We need a seal between the rear face of a motor housing and its plastic end cover, good for IP65 and about 90 °C. Both faces share one outline about the motor's axis: 59 mm square, each corner cut back to shoulders 19 mm from the axis, with a 7 mm inside radius. Hard stops hold the faces 0.9 mm apart.

Four round stops, 4.6 mm across, pass through the seal on a 28.5 mm radius, at 60 degrees and every 90 from there; the cover's screws run inside them. Four other screw heads, 5.5 mm across, stand on the housing at 31.25 mm radius, at 122 degrees and every 90, in pockets of 3.2 mm radius that are open to the outside. An encoder, 46 mm across, stands through the middle. Both faces are only rims. The housing's is open inside to 51.8 mm across, with a lug of 3.9 mm radius round each of the cover's screws; the cover's is 2 mm wide, with a column of 4.2 mm radius round each of these screws, and 1.6 mm at its narrowest, beside the pockets. Make 30,000 a year.

A flat outline with no moulded lip can be die-cut from NBR sheet. At 1.2 mm thick, the 0.9 mm gap squeezes it by a quarter.

The outside follows the shared outline, so nothing hangs over the edge. The bore is 47.6 mm, 0.8 mm clear of the encoder all round, which lets the gasket drop on over it. The stops get 4.7 mm holes. These are the narrowest places: 2.35 mm of rubber remains between hole and bore, and 2.5 mm between hole and outer edge.

The four screw heads lie outside the seal. I cut the gasket away to the edge there along the pockets' own shape, which still leaves 4.2 mm between pocket and bore. Not all of this rubber seals, as only the rims press on it: the pressed band runs unbroken round the encoder, but is just 1.5 mm wide between a stop's hole and the edge of the housing's lug, and 1.6 mm beside the pockets.

The part in OpenSCAD (millimetres):

```openscad
// Cover gasket.

$fn = 96;

SIDE = 60;
SHOULDER = 19.5;  // from the axis to the flank of each corner recess
RECESS_R = 6.5;
SHOULDER_R = 2;
TIE_R = 31.25;  // circle of the M3 screws that hold flange and housing to the frame
TIE_ANGLE = 122;
CAST_R = 0.8;
GASKET = 1.2;  // thickness of the sheet, 50 Shore A
STOP_COLLAR = 4.6;  // round a screw, through the gasket, to set its squeeze
STOP_HOLE = STOP_COLLAR + 0.1;
REAR_INSET = 0.5;  // what the draft takes off each side
COVER_SCREW_R = 28.5;
COVER_SCREW_ANGLE = 60;
COVER_GASKET_BORE = 47.6;
HEAD_NOTCH = [6.4, 5];

function polar(radius, angle) = radius * [cos(angle), sin(angle)];

function around(radius, count, first) =
    [for (k = [0:count - 1]) polar(radius, first + 360 / count * k)];

TIES = around(TIE_R, 4, TIE_ANGLE);
COVER_SCREWS = around(COVER_SCREW_R, 4, COVER_SCREW_ANGLE);

// The square with four hollowed corners that frame, housing and cover share.
module body_section(inset = 0) {
    half = SIDE / 2 - inset;
    shoulder = SHOULDER - inset;
    edge = max(SHOULDER_R - inset, CAST_R);
    recess = RECESS_R + inset;

    offset(r = edge) offset(delta = -edge)
        offset(r = -recess) offset(delta = recess)
            union() {
                square([2 * half, 2 * shoulder], center = true);
                square([2 * shoulder, 2 * half], center = true);
            }
}

// Room for the heads of the housing's screws, open to top and side.
module cover_notches() {
    tie = TIES[0];
    r = HEAD_NOTCH[0] / 2;

    for (k = [0:3])
        rotate(90 * k)
            hull() {
                translate(tie) circle(r);
                polygon([
                    [tie[0] + r, SIDE / 2 + 1],
                    [-SHOULDER - 2, SIDE / 2 + 1],
                    [-SHOULDER - 2, tie[1] - r]
                ]);
            }
}

module gasket() {
    linear_extrude(GASKET)
        difference() {
            body_section(REAR_INSET);
            circle(d = COVER_GASKET_BORE, $fn = 192);
            cover_notches();
            for (p = COVER_SCREWS)
                translate(p) circle(d = STOP_HOLE);
        }
}

gasket();
```
